A seat post, 50 ±0.3 mm square, slides in a steel sleeve with a 55 ±0.5 mm square bore. Two identical halves, facing each other, guide it; design one. Distances run inward from the sleeve's mouth.

The sleeve is 60 square outside. It has a 9 mm hole in each side wall at 15, a 17 mm hole on top at 50 for the locking pin, and an M6 stop screw opposite. A weld seam runs along the inside of its lower wall. The halves go in before the post, must not follow it out, and must let it enter easily.

At full height the post's upper wall still reaches 168 in. A 1,500 N sitter then puts up to 360 Nm on the post at the mouth, pressing it down there and up at its inner end. Users slide it daily, never with grease. Play should stay below 0.5 a side. 1,600 halves a year.

Dry sliding on steel suits acetal, and moulding suits a thin channel shape. Splitting the guide lengthwise lets each half leave the mould sideways, so the 0.6 degree draft puts no taper along the slide.

Each half reaches 158 into the sleeve, so the post's upper wall runs right through it even at full height. The walls are 2.1 thick and leave 0.4 of play a side at nominal sizes. Over the tubes' tolerances that would become 0 to 0.8, which misses the 0.5 by up to 0.3. So the tubes are gauged and paired before assembly, with the bore 4.4 to 5.1 wider than the post; that leaves 0.1 to 0.45. The widest post is 50.3, so a sleeve with a bore over 55.4 has no match and is rejected; other tubes without a match wait for the next batch. A 3 mm lip stops on the mouth, and a flared entry leads the post in and keeps it off the lip.

Half a peg on each leg snaps into the 9 mm side holes; once in, the post stops the legs from springing back. A groove clears the weld seam. The 17 mm hole passes the pin in one half and the stop screw in the other, so one mould serves both.

The edge at the mouth is the weak spot: I estimate 37 MPa, against 32 for a lasting load, and more play raises it. It must be tested, on a pair with 0.45 of play.

The model, in CadQuery:

```python
"""Bushing half."""

import math

import cadquery as cq

TUBE = 50
WALL = 2.5
SLEEVE = 60
PIN_AT = -50
PEG_AT = -15
PEG_D = 8
BUSH_LENGTH, BUSH_LIP, BUSH_PLAY, BUSH_GAP, BUSH_DRAFT, BUSH_LEAD = 160, 3, 0.4, 0.8, 0.6, 1.5
SEAM_WIDTH, SEAM_DEPTH, PEG_HEIGHT, PIN_PASSAGE = 10, 0.8, 1.5, 17


def bushing_channel():
    """The room for the post in one shell, as a section."""
    inside = TUBE + 2 * BUSH_PLAY
    height = inside / 2
    top = inside / 2 - height * math.tan(math.radians(BUSH_DRAFT))
    return (
        cq.Sketch()
        .polygon([(-inside / 2, 0), (inside / 2, 0), (top, height), (-top, height), (-inside / 2, 0)])
        .vertices(">Y")
        .fillet(1.5)
        .reset()
    )


def bushing_lead_in():
    """The funnel that leads the post in, and keeps its load off the lip."""
    side = TUBE + 2 * (BUSH_PLAY + BUSH_LEAD)
    mouth = cq.Sketch().rect(side, side).vertices().fillet(2 * WALL).reset()
    return cq.Workplane("XZ", origin=(0, BUSH_LIP, 0)).placeSketch(mouth).extrude(2 * BUSH_LIP, taper=20)


# The bushing is two like shells, so that draft leaves no taper along the slide
# They lie flat on the sleeve; in a small bore their legs spring in and the gap between them closes
# The tubes are gauged and paired, the bore 4.4 to 5.1 wider than the post, which leaves 0.1 to 0.45 of play a side
bore = SLEEVE - 2 * WALL
bush = (
    cq.Workplane("XY")
    .center(0, (BUSH_LIP - BUSH_LENGTH) / 2)
    .rect(bore, BUSH_LENGTH)
    .extrude(bore / 2, taper=BUSH_DRAFT)
    .faces(">Z")
    .edges("|Y")
    .fillet(3)
)

# groove for the sleeve's seam
seam_floor = SEAM_WIDTH / 2 - SEAM_DEPTH / math.tan(math.radians(30))
groove = (
    cq.Workplane("XZ")
    .polyline([
        (-SEAM_WIDTH / 2, bore / 2),
        (-seam_floor, bore / 2 - SEAM_DEPTH),
        (seam_floor, bore / 2 - SEAM_DEPTH),
        (SEAM_WIDTH / 2, bore / 2),
    ])
    .close()
    .extrude(BUSH_LENGTH)
)

lip = (
    cq.Workplane("XY")
    .center(0, BUSH_LIP / 2)
    .rect(SLEEVE, BUSH_LIP)
    .extrude(SLEEVE / 2, taper=BUSH_DRAFT)
    .faces(">Z")
    .edges("|Y")
    .fillet(2 * WALL)
)

# half a peg on each leg snaps into the sleeve, and the post locks it there
peg = (
    cq.Workplane("YZ", origin=(-bore / 2 - PEG_HEIGHT, PEG_AT, 0))
    .circle(PEG_D / 2)
    .extrude(bore + 2 * PEG_HEIGHT)
    .faces("|X")
    .edges()
    .chamfer(PEG_HEIGHT / 2)
)

below = (
    cq.Workplane("XY")
    .workplane(offset=BUSH_GAP / 2)
    .rect(2 * SLEEVE, 3 * BUSH_LENGTH)
    .extrude(-SLEEVE)
)
channel = cq.Workplane("XZ").placeSketch(bushing_channel()).extrude(BUSH_LENGTH, both=True)
pin_passage = cq.Workplane("XY").center(0, PIN_AT).circle(PIN_PASSAGE / 2).extrude(SLEEVE)

result = (
    bush.cut(groove)
    .union(lip)
    .union(peg)
    .cut(below)
    .cut(channel)
    .cut(bushing_lead_in())
    .cut(pin_passage)
)
```
